The hollow elbow of a robot arm that works beside people has an open end through which fitters reach the cables, and it needs a removable cover that keeps out dust and splashes and has no sharp edge; 1,000 a year. The elbow's flat end face, taken as datum, is a rounded square 87 mm across its flats and 92 mm across its corners, with a 30 mm bore in its centre and three M3 threads at radius 21 mm, at 60°, 180° and 300°. A foam ring on that face, 52 mm inside and 60 mm outside, is 3 mm thick when free and should be squeezed to 2 mm, and a stick-on panel 1 mm thick and 55.6 mm across its flats will hide the screws.

Nothing but knocks loads this piece, so it is moulded in ABS with a face 2.5 mm thick.

The side rises 3.5 mm flush with the elbow, then a bevel 4 mm high leads to the front, so no square edge meets a hand. Without a radius, though, the edge between side and bevel, at 112° to 114°, and the crest's inner edge, at 121°, would still be sharp. The first is therefore rounded to 1 mm and the second to 0.5 mm. The middle is sunk by 3 mm, which leaves the panel 2 mm below the crest.

A hollow pilot, 29.8 mm across, reaches 3 mm into the elbow's bore and centres the cover. The underside stands 2 mm above the end face and squeezes the foam by a third.

ABS creeps under a tight screw. Each screw therefore sits in a 6.4 mm well, on a brass sleeve 2 mm long that is pressed into the well's floor and bears straight on the metal. Three low bosses surround the sleeves.

The model, in CadQuery:

```python
"""Elbow cover. Its front faces up, and the elbow's end face lies at z = 101."""

import math
import cadquery as cq

CAP_WALL = 2.5
CROWN = 4
RECESS = 3
RECESS_SLOPE = 1.8
PANEL_RIM = 2.5
WELL_D, WELL_FLOOR = 6.4, 2  # for a cap's screws, under its panel
SLEEVE_D = 4.5
SLEEVE_PRESS = 0.05
BARREL_D, BARREL_RIM = 90, 104.5
BARREL_FLAT, BARREL_CORNER = (46.5, 43), (47.5, 46)  # half widths at the middle and at the rim
PANEL = (28, 31)
COVER_SKIRT = 3.5  # of the elbow's cover
COVER_BORE = 30
COVER_PILOT = 3
COVER_SCREW_R = 21
RIM_ROUND, CREST_ROUND = 1, 0.5  # radii between side and bevel, and on the crest's inner edge
ELBOW_END = BARREL_RIM - COVER_SKIRT
COVER_SCREW_SEAT = ELBOW_END + WELL_FLOOR


def rounded_square(flat, corner, z=0, inset=0):
    """A smooth outline with these half widths across its flats and its corners."""
    points = []
    for degrees in range(180, 540, 10):
        a = math.radians(degrees)
        r = flat + (corner - flat) * math.sin(2 * a) ** 2 - inset
        points.append(cq.Vector(r * math.cos(a), r * math.sin(a), z))
    edge = cq.Edge.makeSpline(points, periodic=True, parameters=list(range(len(points) + 1)))
    return cq.Wire.assembleEdges([edge])


def barrel_section(z, inset=0):
    t = z / BARREL_RIM
    flat, corner = (
        BARREL_D / 2 * (1 - t) * (1 - 2 * t) + 4 * middle * t * (1 - t) + rim * t * (2 * t - 1)
        for middle, rim in (BARREL_FLAT, BARREL_CORNER)
    )
    return rounded_square(flat, corner, z, inset)


def barrel_sections(low, high, inset=0):
    return [barrel_section(low + (high - low) * k / 4, inset) for k in range(5)]


def loft(sections):
    return cq.Workplane(obj=cq.Solid.makeLoft(sections))


def cap_skin(low, rim):
    """The barrel's end with its bevel and sunk face, as one solid."""
    crest = rim + CROWN
    return (
        loft(barrel_sections(low, rim))
        .union(loft([barrel_section(rim), rounded_square(*PANEL, crest, -PANEL_RIM)]))
        .cut(loft([rounded_square(*PANEL, crest - RECESS), rounded_square(*PANEL, crest, -RECESS_SLOPE)]))
    )


def cap_room(low, rim):
    """Its hollow, which follows the bevel up.."""
    ceiling, peak = rim + CROWN - RECESS - CAP_WALL, rim + CROWN - CAP_WALL + 0.1
    return (
        loft(barrel_sections(low, ceiling, CAP_WALL))
        .union(loft([barrel_section(ceiling, CAP_WALL), rounded_square(*PANEL, peak, -PANEL_RIM - 1)]))
        .cut(loft([rounded_square(*PANEL, ceiling, -CAP_WALL + 0.5), rounded_square(*PANEL, peak, -CAP_WALL)]))
    )


def screw_places(z):
    return cq.Workplane("XY", origin=(0, 0, z)).polarArray(COVER_SCREW_R, 60, 360, 3)


def cones(z, r1, r2, height):
    cone = cq.Solid.makeCone(r1, r2, height)
    return screw_places(z).eachpoint(lambda loc: cone.moved(loc), True)


# The cover's pilot and three low bosses
d, top, tip = COVER_BORE - 0.2, BARREL_RIM - 1, ELBOW_END - COVER_PILOT
pilot = (
    cq.Workplane("XZ")
    .polyline([
        (d / 2 - 1.7, top),
        (d / 2 + 0.05, top),
        (d / 2 - 0.05 + 0.1 * 0.4 / (top - tip), tip + 0.4),
        (d / 2 - 0.05 - 0.4, tip),
        (d / 2 - 1.55, tip),
    ])
    .close()
    .revolve(360, (0, 0), (0, 1))
)
bosses = cones(ELBOW_END, WELL_D / 2 + 1, WELL_D / 2 + 1.2, top - ELBOW_END)

wells = cones(COVER_SCREW_SEAT, WELL_D / 2, WELL_D / 2 + 0.1, BARREL_RIM + CROWN - RECESS - COVER_SCREW_SEAT)
sleeve_holes = screw_places(COVER_SCREW_SEAT).circle((SLEEVE_D - SLEEVE_PRESS) / 2).extrude(-WELL_FLOOR)

cover = (
    cap_skin(ELBOW_END, BARREL_RIM)
    .cut(cap_room(ELBOW_END - 1, BARREL_RIM))
    .union(pilot)
    .union(bosses)
    .cut(wells)
    .cut(sleeve_holes)
)
cover = cover.edges().filter(lambda e: abs(e.Center().z - BARREL_RIM) < 0.01).fillet(RIM_ROUND)
# the shorter of the crest's two edges
cover = cover.faces(">Z").edges(cq.selectors.LengthNthSelector(0)).fillet(CREST_ROUND)

result = cover
```
